- Carries the tail centre of a wood lathe and presses it into the work.
- Slides 100 mm in a 42 mm bore, 192 mm long. Datum: the bore's front end. Fully back, the quill's mouth stands 8 mm in front of it.
- Front: Morse 2 socket, 17.78 mm at the mouth, taper 1:20, for shanks 64 mm long.
- Rear: an M16 feed screw enters on the axis and turns in a bronze nut, 26.05 mm outside and 25 mm long, that is pressed into the quill. The screw has a 12 mm nose that ends 54 mm behind the datum and should push the centre out at the end of the return. A 28 mm collar on the screw begins 187 mm behind the datum; the screw has 0.3 mm of end play toward the quill.
- A fixed 6 mm peg, 78 mm behind the datum, reaches to 18 mm from the axis and stops rotation.
- A clamp presses from above, 36.5 mm behind the datum.
- Load: 1500 N axial, 250 N sideways at a tip 27 mm in front of the quill.
- 300 a year.

Length comes first. Fully out, the quill should keep about two diameters in its bore. With 108 mm out and 86 mm in, it is 194 mm long. The side load then bends it by 250 × 135 = 34 N m, about 5 MPa. Wear and fit matter more than strength, so I turn C45, then grind the outside and the Morse socket. The outside is 41.97 mm, 0.03 under the bore.

Inside, the sizes follow what passes. A 17 mm bore from the rear clears the M16 screw, and 14 mm behind the socket lets its 12 mm nose reach the centre's tail. The last 25 mm is bored to 26, which grips the nut by 0.05 mm.

A 6.1 mm slot takes the peg. Its ends stop the quill at both limits of the 100 mm. The floor lies 17.5 mm from the axis, half a millimetre below the peg, and leaves 9 mm of wall over the screw's bore and 4.5 mm over the nut's seat.

The return sets the last millimetre of the length. The rear end of a 195 mm quill would come to 195 − 8 = 187 mm behind the datum, just where the screw's collar stands, and the end play brings the collar 0.3 mm nearer. The nut would then jam on the collar before the peg meets the slot's end. At 194 mm the rear end stops at 186 mm, 0.7 mm short of the collar at its nearest.

CAD program (CadQuery, mm):

```python
"""Tail quill. z runs from its mouth to the rear, x points to the peg and y up.

TAIL_QUILL_X (the mouth, 88 mm out) and TAIL_KEY_X (the peg) count from a point 90 mm behind the datum.
"""

from math import radians, tan
import cadquery as cq

MORSE_D, MORSE_TAPER, MORSE_L = 17.78, 0.05, 64  # Morse 2, DIN 228
TAIL_QUILL_D, TAIL_QUILL_L, TAIL_QUILL_X, TAIL_QUILL_TRAVEL = 42, 194, -178, (-80, 20)  # so long, the peg stops it before the screw's collar does
TAIL_NUT_L = 25
TAIL_SLOT_W = 6.1
TAIL_SLOT_FLOOR = 17.5
TAIL_KEY_X = -12


def turned(points):
    """Revolves corners (r, z) about z."""
    return cq.Workplane("XZ").polyline(points).close().revolve(360, (0, 0, 0), (0, 1, 0))


def bored(d, mouth, floor, lead=0.5):
    """A seat about z, with a lead-in at its mouth."""
    return turned([(0, mouth), (d / 2 + lead, mouth), (d / 2, mouth + (lead if floor > mouth else -lead)), (d / 2, floor), (0, floor)])


def drilled_out(d, mouth, floor, angle=140):
    """A hole about z that ends in its drill's point."""
    point = d / 2 / tan(radians(angle / 2))
    return turned([(0, mouth), (d / 2, mouth), (d / 2, floor), (0, floor + (point if floor > mouth else -point))])


def morse_socket(mouth, inward):
    depth = MORSE_L + 3
    return turned([(0, mouth), (MORSE_D / 2, mouth), ((MORSE_D - MORSE_TAPER * depth) / 2, mouth + inward * depth), (0, mouth + inward * depth)])


key = TAIL_KEY_X - TAIL_QUILL_X
slot_start, slot_end = key + TAIL_QUILL_TRAVEL[0], key + TAIL_QUILL_TRAVEL[1]
key_slot = (
    cq.Workplane("YZ", origin=(TAIL_SLOT_FLOOR, 0, (slot_start + slot_end) / 2))
    .slot2D(slot_end - slot_start + TAIL_SLOT_W, TAIL_SLOT_W, 90)
    .extrude(TAIL_QUILL_D - TAIL_SLOT_FLOOR)
)

result = (
    cq.Workplane("XY")
    .circle((TAIL_QUILL_D - 0.03) / 2)
    .extrude(TAIL_QUILL_L)
    .faces("<Z or >Z")
    .edges()
    .chamfer(2)
    .cut(cq.Workplane("XY").circle(14 / 2).extrude(TAIL_QUILL_L))
    .cut(morse_socket(0, 1))
    .cut(drilled_out(17, TAIL_QUILL_L, MORSE_L + 6))
    .cut(bored(26, TAIL_QUILL_L, TAIL_QUILL_L - TAIL_NUT_L))
    .cut(key_slot)
)
```
